- Keeps a strip of staples from lifting in a stapler's magazine, and anchors the front end of the feed spring.
- Datum: the axis of the 3 mm rear pin on which it turns. Distances run forwards, heights from the axis.
- Magazine: 9.6 mm wide inside. Its nose ends in a lip at 5.8 mm height, 69.5 to 70.1 mm out, on which this part must rest. Staple crowns lie at 1.3 mm.
- A pusher slides below, with a tail 7 mm wide that reaches up to 5.4 mm.
- A fixed 3 mm pin crosses at 8.5 mm; its top rises to 2.5 mm.
- Feed spring: axis at 3.65 mm, hooked about 65 mm out, pull up to 2 N.
- Driver blade: 0.35 mm thick, its front face at 68.5 mm. Its window is 3.4 mm wide, and the window's lower edge stands at 5.8 mm at rest. When the top opens, the blade must lift this part by that edge.
- A leaf spring presses down with 6 to 11 N at 22.6 mm and needs a small raised point.
- 500,000 a year, indoors.

This part fits between the magazine's walls and over the pusher's tail, so it is a thin inverted channel. I press it from 0.5 mm DC01 and nickel-plate it.

- **Width:** 9.3 mm outside, in 9.6 mm. The walls end 0.2 mm above the crowns.
- **Tongue:** 3 mm wide, it runs out through the blade's window to 69.9 mm and rests on the magazine's lip. The window's edge picks it up when the top opens.
- **Spring anchor:** a tab folded down from the roof has a 1 mm hole at the spring's height.
- **Raised point:** a pip 0.6 mm high takes the leaf.
- **Rear:** the roof ends at 20 mm, and the walls run on to the pivot. Their lower edge rises to 2.8 mm to clear the fixed pin. The section is smallest there: 11 N on the pip leaves 7.4 N at the pivot, so 14 mm ahead of it the stress is 7.4 x 14 / (2 x 0.5 x 2.6² / 6) = 92 MPa.

The model, in FreeCAD:

```python
"""Hold-down. The origin is on the rear pin's axis; forwards is -X, up is +Z."""

import math

import FreeCAD as App
import Part
from FreeCAD import Vector

LEG = 4.8
PIN_HOLE = 3.1
MAG_T = 0.6
MAG_Z = -4.1
MAG_FLOOR = MAG_Z + MAG_T
NOSE_TOP = 5.8
HOLD_T, HOLD_R, HOLD_HALF = 0.5, 0.75, 4.65
HOLD_TOP = NOSE_TOP + HOLD_T
HOLD_BEND, HOLD_EDGE = HOLD_TOP - HOLD_T - HOLD_R, MAG_FLOOR + LEG + 0.2
HOLD_WALL = [(-67.6, HOLD_BEND, 0), (-67.6, HOLD_EDGE, 0.5), (-16, HOLD_EDGE, 1), (-14, 2.8, 1), (-5.5, 2.8, 1), (-3, -2.9, 2), (2.9, -2.9, 2.5), (2.9, 2.5, 2.5),
             (-5, 5.4, 5), (-19.2, 5.4, 0.3), (-19.2, HOLD_BEND - 0.3, 0), (-20, HOLD_BEND - 0.3, 0), (-20, HOLD_BEND, 0)]
TONGUE_X, TONGUE_W = -69.9, 3
TAB_X, TAB_W, TAB_END, TAB_HOLE = -65.6, 3, 2.3, 1
TAB_WINDOW = ((TAB_X - HOLD_R, TAB_X + 4.2), (-2.2, 2.2))
PIP_X, PIP = -22.6, (0.8, 0.6)  # the leaf spring bears on it: diameter, height
FEED_Z = 3.65

X, Y, Z = Vector(1, 0, 0), Vector(0, 1, 0), Vector(0, 0, 1)


def outline(across, corners):
    """Makes a face with rounded corners, upright along the given axis; the first corner is sharp."""
    points = [across * a + Z * z for a, z, _ in corners]
    edges = []
    at = points[0]
    for i in range(1, len(points)):
        corner, r = points[i], corners[i][2]
        back = (points[i - 1] - corner).normalize()
        ahead = (points[(i + 1) % len(points)] - corner).normalize()
        angle = back.getAngle(ahead) / 2
        reach = r / math.tan(angle)
        start = corner + back * reach
        if (start - at).Length > 1e-6:
            edges.append(Part.LineSegment(at, start).toShape())
        at = start
        if r:
            mid = corner + (back + ahead).normalize() * (r / math.sin(angle) - r)
            at = corner + ahead * reach
            edges.append(Part.Arc(start, mid, at).toShape())
    edges.append(Part.LineSegment(at, points[0]).toShape())
    return Part.Face(Part.Wire(edges))


def block(xs, ys, zs):
    return Part.makeBox(xs[1] - xs[0], ys[1] - ys[0], zs[1] - zs[0], Vector(xs[0], ys[0], zs[0]))


roof = HOLD_TOP - HOLD_T
inner = HOLD_HALF - HOLD_T
x0, x1 = HOLD_WALL[0][0], HOLD_WALL[-1][0]

# web with its two bends
hold = outline(
    Y,
    [
        (-HOLD_HALF, HOLD_BEND, 0),
        (-HOLD_HALF, HOLD_TOP, HOLD_R + HOLD_T),
        (HOLD_HALF, HOLD_TOP, HOLD_R + HOLD_T),
        (HOLD_HALF, HOLD_BEND, 0),
        (inner, HOLD_BEND, 0),
        (inner, roof, HOLD_R),
        (-inner, roof, HOLD_R),
        (-inner, HOLD_BEND, 0),
    ],
).translated(X * x0).extrude(X * (x1 - x0))

# side walls
for y in (-HOLD_HALF, inner):
    hold = hold.fuse(outline(X, HOLD_WALL).translated(Y * y).extrude(Y * HOLD_T))

# tongue, and the window the tab is bent from
hold = hold.fuse(block((TONGUE_X, x0), (-TONGUE_W / 2, TONGUE_W / 2), (roof, HOLD_TOP)))
hold = hold.cut(block(*TAB_WINDOW, (roof, HOLD_TOP)))

# tab
tab = outline(
    X,
    [
        (TAB_X - HOLD_R, roof, 0),
        (TAB_X, roof, HOLD_R),
        (TAB_X, TAB_END, 0),
        (TAB_X + HOLD_T, TAB_END, 0),
        (TAB_X + HOLD_T, HOLD_TOP, HOLD_R + HOLD_T),
        (TAB_X - HOLD_R, HOLD_TOP, 0),
    ],
).translated(Y * (-TAB_W / 2)).extrude(Y * TAB_W)
hold = hold.fuse(tab)
hold = hold.cut(  # for the feed spring's hook
    Part.makeCylinder(TAB_HOLE / 2, HOLD_T, Vector(TAB_X, 0, FEED_Z), X)
)

# pip with 45 degree walls, embossed from behind
diameter, height = PIP
pip = Part.makeCone(diameter / 2 + height, diameter / 2, height, Vector(PIP_X, 0, HOLD_TOP))
hold = hold.fuse(pip).cut(pip.translated(Z * -HOLD_T))

# pin hole
hold = hold.cut(Part.makeCylinder(PIN_HOLE / 2, 2 * HOLD_HALF, Vector(0, -HOLD_HALF, 0), Y))

result = hold.removeSplitter()
Part.show(result)
```
